When a robot vacuum backs into its dock, the dock sucks out the dust. Design the seal between the two. Heights are from the floor they share; widths are from the dock's centre line.

- The robot's back is round, of radius 159.3 at height 52.5, and leans in by 0.6 degrees below that, to 158.9 at its foot. When docked, it stops 2.5 mm short of a rim on the dock that is upright and curved to match; this gap is for the radius of 159.3.
- The rim surrounds the dock's mouth. Outside it is 62.8 wide, from height 11.6 to 45.4; the mouth inside is 58 wide, from 14 to 43.
- The robot's port is 39.4 wide, from height 15.5 to about 40. Below it, the robot's wall ends at about 13.7. A flap in the port, 38.4 wide, swings out into the mouth.
- Suction is 15 kPa.
- The robot may stand 6 mm off centre, and it docks daily with little force.
- 60,000 a year.

Little docking force and an uncertain position call for something soft, so I use foam. The rim is curved. A flat die-cut ring has to be bent by 3 mm to lie on it, but even at its 5 mm thickness (see below), that strains its faces by only 2.5 / 159 = 1.6%, which adhesive tape holds easily. So the seal needs no mould: it is cut from sheet, 63.2 wide outside and 55.1 inside, without the program's draft. The program draws it as it lies on the rim.

It is 5 mm thick. With the robot centred, its leaning back leaves a gap of 2.6 mm at the upper run and 2.9 at the lower, a squeeze of 48% and 42%. The frame is 4 mm wide and 54.8 x 25.8 inside. That leaves 7.7 mm each side of the port, so the flap swings free at 6 mm off centre.

At that offset, the gap on one side grows by 29.4 x 6 / 159.3 = 1.1 mm, to 3.7 at the top and 4.0 at the foot. A foam of 3.7 mm, enough for a centred robot, would miss it there by up to 0.3 mm; 5 mm leaves a squeeze of 1 mm. With the robot centred, the foam is squeezed by nearly half. A soft polyurethane foam presses back with about 5 kPa at that, which over the frame's 690 mm² is under 4 N. The suction helps, for 15 kPa over the opening draws the robot in with about 21 N.

The lower run is the other weak spot: the robot's wall offers it less than 2 mm to bear on, from 13.7 to 15.5, and the rim behind it ends at 14. Only 0.3 mm of the foam is squeezed between the two; the rest gives way into the mouth. So I ask the designer of the dock's shell to raise the rim's lower bar by 1.6 mm, to 15.6, which is as high as the foam's lower run reaches. The foam keeps its outline, and 1.8 mm of it is then squeezed, from 13.7 to 15.5. Both places need a leak test.

The part in CadQuery (millimetres):

```python
"""Port seal. z is the height from the floor and x is from the dock's centre line; y is from the dock's centre, and the robot stands toward -y."""

import cadquery as cq

DRAFT = 0.6  # degrees
BODY_R = 159.5
DOCK_Y = 245
RECESS_Y = -59
MOUTH_W = 58
MOUTH_Z = (14, 43)  # the seal's outline keeps to this when the rim's lower bar is raised to 15.6
PORT_GAP = 2.5
DOCKED = DOCK_Y + RECESS_Y - BODY_R - 2.5  # y of the docked robot's axis, from a point DOCK_Y in front of the dock's centre


def mouth_outline(grow=0):
    return (
        cq.Sketch()
        .rect(MOUTH_W + 2 * grow, MOUTH_Z[1] - MOUTH_Z[0] + 2 * grow)
        .vertices()
        .fillet(3 + grow)
    )


def docked_robot(gap):
    """The back of the robot in its dock, grown by a gap."""
    return (
        cq.Workplane("XY", origin=(0, DOCKED - DOCK_Y, 0))
        .circle(BODY_R - 0.2 + gap)
        .extrude(60)
    )


def make_port_seal():  # its face is curved like the robot's back but upright; the leaning back squeezes it by 42 to 48%
    middle = (0, RECESS_Y - 3, sum(MOUTH_Z) / 2)
    plane = cq.Workplane("XZ", origin=middle)
    outside = plane.placeSketch(mouth_outline(2.4)).extrude(6, taper=DRAFT)
    opening = plane.placeSketch(mouth_outline(-1.6)).extrude(6, taper=-DRAFT)
    seal = outside.cut(opening).mirror("XZ", middle, union=True)
    # 5 thick, to reach a robot that stands 6 off centre
    return seal.intersect(docked_robot(PORT_GAP).cut(docked_robot(PORT_GAP - 5)))


result = make_port_seal()
```
